One end of a rover's roll pivot needs a track for its shaft seal. Take the housing's end face as zero and count inward.

The seal is a 50 x 72 x 8 type with a dust lip, and fills 0 to 8 mm. Under it runs a 40 mm shaft, threaded only at its end and too thin for the seal's lips. The inner ring of a taper roller bearing has its face at 11 mm. A locknut, 9 mm wide and 58 mm across, sets that bearing's preload and must push through your part. The nut has to stay outside the housing, where a spanner reaches it. The shaft ends 16 mm outside.

The pivot rocks ±15° in fine abrasive dust. Two are needed each year.

Dust under a seal lip grinds a soft track, so the sleeve is 42CrMo4, with its 50 mm outside induction hardened to 50 HRC and ground. It is turned from hollow bar, which saves drilling out most of the metal.

It is 15 mm long. From the bearing at 11 mm it reaches 4 mm out of the housing, so the nut stands clear and still has 3 mm of shaft beyond it. The bore is 40.1 mm: it slides over the thread by hand, and the nut and bearing faces square it up. The wall of almost 5 mm carries the nut's push directly to the bearing.

Chamfers of 1 mm at the outer edges lead the seal on without cutting its lips, and lie clear of where the lips run.

The model, in CadQuery:

```python
"""Seal sleeve. z runs inward from its outer end, so the housing's end face lies at z = 4."""

import cadquery as cq

EDGE = 0.5  # lead-in chamfers
TAPER_BORE = 40
PIVOT_SEAL = (50, 72, 8)  # DIN 3760 AS, greased between its lips
SLEEVE_L = 15

result = (
    cq.Workplane("XY")
    .circle(PIVOT_SEAL[0] / 2)
    .circle((TAPER_BORE + 0.1) / 2)
    .extrude(SLEEVE_L)
    .faces("<Z or >Z")
    .edges(cq.selectors.RadiusNthSelector(1))
    .chamfer(1)
    .faces("<Z or >Z")
    .edges(cq.selectors.RadiusNthSelector(0))
    .chamfer(EDGE)
)
```
